- Turns a ten-turn position sensor from a drive's output shaft, and must slip before the sensor's end stops are harmed.
- Output pinion: steel, module 0.5, 25 teeth, 20 degrees, no shift, 4 mm wide, 18 mm away.
- The output makes 16 turns in all.
- Rides on the sensor's hub: journal 9.96 mm, shoulder 15 mm in diameter (datum).
- A circlip 4.1 mm from the shoulder holds a 0.5 mm shim and a wave washer, 10.5 × 15 mm, which presses with 40 N when 0.6 mm high.
- Slip wanted between 0.05 and 0.1 N m. The sensor turns with 0.01 and its stops bear 0.45.
- A housing rib stands 13 mm from the axis.
- Greased; 4,000 a year.

The 18 mm centre distance takes 72 teeth of module 0.5, so the wheel has 47. Sixteen output turns become 16 × 25 / 47 = 8.5, inside the sensor's ten. At 24.5 mm over the tips it clears the rib by 0.75 mm.

The wheel is itself the clutch disc. Its two flat faces rub on the hub's shoulder and the washer at about 6.3 mm mean radius. Slip comes at 2 × 40 N × 0.15 × 6.3 mm = 0.076 N m, in the middle of the range wanted.

I choose brass because it rubs well on steel and the tooth load is under 10 N. It is turned, reamed and hobbed, with nothing to harden. The width of 3 mm is what leaves the washer its 0.6 mm. The bore is 10 mm, a running fit on the journal.

The model, in CadQuery:

```python
"""Feedback wheel.

Z = 0 is the washer's side; the face at Z = 3, with the bore's lead-in, lies on the hub's shoulder.
"""

import math
import cadquery as cq

LEAD_IN = 0.3
PRESSURE_ANGLE = 20
THINNING = 0.08
LEAST_THINNING = 0.04

module = 0.5
teeth = 47
shift = 0
width = 3
bore = 10


def tip_diameter():
    return module * (teeth + 2 + 2 * shift)


def thinning():
    return max(THINNING * module, LEAST_THINNING)


def polar(radius, angle):
    return radius * math.cos(angle), radius * math.sin(angle)


def tooth_outline():
    """Involute teeth, thinned for backlash, with one tooth on +X."""
    pressure = math.radians(PRESSURE_ANGLE)
    pitch_r, tip_r = module * teeth / 2, tip_diameter() / 2
    base_r, root_r = pitch_r * math.cos(pressure), tip_r - 2.25 * module
    thickness = module * (math.pi / 2 + 2 * shift * math.tan(pressure)) - thinning()

    def half_angle(radius):
        roll = math.acos(min(base_r / radius, 1))
        return thickness / (2 * pitch_r) + math.tan(pressure) - pressure - math.tan(roll) + roll

    radii = [root_r + (tip_r - root_r) * step / 6 for step in range(7)]
    pitch = 2 * math.pi / teeth
    outline = cq.Workplane("XY")
    for tooth in range(teeth):
        rising = [polar(r, tooth * pitch - half_angle(r)) for r in radii]
        falling = [polar(r, tooth * pitch + half_angle(r)) for r in reversed(radii)]
        outline = (
            outline.spline(rising)
            .lineTo(*falling[0])
            .spline(falling)
            .lineTo(*polar(root_r, (tooth + 1) * pitch - half_angle(root_r)))
        )
    return outline.close()


result = (
    tooth_outline()
    .extrude(width)
    .faces(">Z")
    .workplane(origin=(0, 0, width))
    .cskHole(bore, bore + 2 * LEAD_IN, 90)
)
```
